To release a tool, a piston that does not turn pushes a ring on the stopped spindle shaft. Design the ring. Positions in mm from the axis of the cross pin that it drives.

- Shaft 57.95; the ring slides on it by 6.5 forward and turns with it at 12,000 rpm.
- Cross pin: 16 across, 72 long, with a flat near each end, on circle 66. The flats are 4 long and 1 deep, and face the rear. The ring must hold it fast.
- Piston: its face, 60 to 77 across, rests 17 behind the axis and needs 2 of running gap. It pushes with up to 17.3 kN.
- Three sensors, faces on a 75.5 circle, must see the ring's front edge arrive after 0.75, 3 and 6.5 of travel. They sit 25.75, 28 and 31.5 ahead.
- An oil rim that does not turn, 58.6 to 63 across, ends 24 ahead, or 23.5 during release. Oil leaking from the piston must be thrown outside it.
- 400 a year.

The sensors fix the front edge 25 mm ahead of the pin, and the piston's gap fixes the rear face 15 mm behind it. The ring is therefore 40 mm long. It is turned from 42CrMo4 and nitrided, because it slides on the shaft and is struck by the piston.

At 74 mm outside it passes the sensors with 0.75 mm to spare. The bore is 58 mm.

The front 9 mm is opened to 66 mm. This thin apron reaches over the oil rim with 1.5 mm all round, so oil creeping along the ring is flung off outside the rim. At full travel the step inside still stops 1 mm short of it.

Each end of the pin bears on about 7 mm of wall, less its flat, which is 4 mm long and 7.7 mm wide: 17,300 N / (2 × (7 × 16 − 4 × 7.7) mm²) = 107 MPa. 42CrMo4 bears that easily. Two M4 holes from the rear let set screws press on the pin's flats.

CAD program (build123d, mm):

```python
"""Release ring.

The front face lies on z = 0 and z runs to the rear, so the cross pin's axis is at z = 25. PIN_Z and RELEASE_Z count from the spindle nose.
"""

from build123d import *

EDGE = 0.5
M4 = (4, 0.7)
SLIDE_D = 58
PIN_D = 16
PIN_Z = 384
ROOT_R = 0.6
NOTCH_CIRCLE = 66
RELEASE_D, RELEASE_L, RELEASE_Z, APRON_BORE, APRON_L = 74, 40, 359, 66, 9  # its apron flings oil off outside the oil rim, and is the sensors' target
RELEASE_RING = ([(RELEASE_D, 0, EDGE), (RELEASE_D, RELEASE_L, EDGE)],
                [(APRON_BORE, 0, EDGE), (APRON_BORE, APRON_L), (SLIDE_D, APRON_L, EDGE), (SLIDE_D, RELEASE_L, EDGE)])
REAR = Rot(0, 0, 0)
RIM = Rot(0, 90, 0)


def around(circle, angles, z, facing):
    """Places on a circle whose z axes point to the front, to the rear or out of the rim."""
    return [Rot(0, 0, angle) * Pos(circle / 2, 0, z) * facing for angle in angles]


def section(outside, inside, roots=()):
    """Half the section of a turned piece; roots are the corners that have a radius."""
    corners = outside + inside[::-1]
    with BuildSketch(Plane.XZ) as half:
        Polygon(*[(d / 2, z) for d, z, *_ in corners], align=None)
        for d, z, size in [corner for corner in corners if len(corner) == 3]:
            chamfer(half.vertices().sort_by_distance((d / 2, z))[0], size)
        for d, z in roots:
            fillet(half.vertices().sort_by_distance((d / 2, z))[0], ROOT_R)
    return half.sketch


def core(thread):
    return round(thread[0] - thread[1], 1)


def tapped_hole(thread, depth, run_out=3):
    d, pitch = thread
    CounterSinkHole(d / 2, d / 2 + EDGE, depth, 90)
    Hole(core(thread) / 2, depth + run_out * pitch)


with BuildPart() as ring:
    revolve(section(*RELEASE_RING), Axis.Z)
    with Locations(around(0, [0], PIN_Z - RELEASE_Z, RIM)):
        Hole(PIN_D / 2)
    with Locations(around(NOTCH_CIRCLE, (0, 180), RELEASE_L, REAR)):
        tapped_hole(M4, RELEASE_Z + RELEASE_L - PIN_Z, 0)

result = ring.part
```
